Parts of this kind, in pairs, hold a thruster out from the top rail of an underwater vehicle. Sixteen are needed a year.

The datum is the middle of the rail's vertical outer face; x points outward and z up, in mm.

- The rail is 316 tube, 40 high; its face is flat over the middle 32.
- The thruster's axis passes through x 125.1, z -56, and its top leans 25° outward.
- The duct is 174 across. Its foot reaches from the duct to 107 from the axis, is 64 long and 40 wide, and goes between the two.
- Each side of the foot has two M6 threads, at (28.7, -33.1) and (45.6, 3.1).
- Thrust is 150 N either way along the axis, shared by the pair.
- The duct must not be touched.
- Sea water, 6,000 m.

Everything this part does happens in one plane, so it is a flat plate, laser cut from 5 mm 316 and welded to the rail. The cut outline sets the 25° lean, and no bending or machining is needed.

The welded edge is 32 mm high, the full flat of the rail. From there the outline widens to cover the side of the foot over its 64 mm length. It stops 87 mm from the thruster's axis. Beside the 40 mm foot the round duct has already curved away, which leaves more than 2 mm of air.

Two 6.6 mm holes take the M6 screws, with a little play for welding error.

The axis passes 137 mm from the middle of the weld. Half of 150 N over that lever is 10.3 N·m, and on a 5 x 32 mm section this gives 12 MPa. The rest of the strength is there for knocks on deck.

The part in CadQuery (millimetres):

```python
"""Thruster cheek, drawn lying flat from the brief's datum: x points outward, y is the brief's z, and the thickness runs along z."""

from math import cos, radians, sin, sqrt
import cadquery as cq

CLEAR = {3: 3.4, 4: 4.5, 5: 5.5, 6: 6.6, 8: 9, 10: 11, 12: 13.5, 16: 17.5}
TUBE = 40
FRAME_TUBE_R = 4
FRAME_FLAT, FRAME_SIDE = 530, 300  # half across the flats, half of a long side
FRAME_CORNER = (FRAME_FLAT + FRAME_SIDE) / sqrt(2)
TOP_Z = 1560
DUCT_D = 174
FOOT_AT = 107
FOOT_L = 64
FOOT_HOLE = 20
FOOT_CROSS = 97
CANT_AT, CANT_Z, CANT, CHEEK_T = 712, 1484, 25, 5


def on_canted(toward_foot, along):
    """A point of the canted thruster's foot, from the middle of the head rail's outer face."""
    c, s = cos(radians(CANT)), sin(radians(CANT))
    return CANT_AT - FRAME_CORNER - toward_foot * c + along * s, CANT_Z - TOP_Z + TUBE / 2 + toward_foot * s + along * c


land = TUBE / 2 - FRAME_TUBE_R
cheek = (
    cq.Workplane("XY")
    .polyline([
        (0, land),
        (0, -land),
        on_canted(FOOT_AT, -FOOT_L / 2),
        on_canted(DUCT_D / 2, -FOOT_L / 2),
        on_canted(DUCT_D / 2, FOOT_L / 2),
        on_canted(FOOT_AT, FOOT_L / 2),
    ])
    .close()
    .pushPoints([on_canted(FOOT_CROSS, s * FOOT_HOLE) for s in (-1, 1)])
    .circle(CLEAR[6] / 2)
    .extrude(CHEEK_T)
)

result = cheek
```
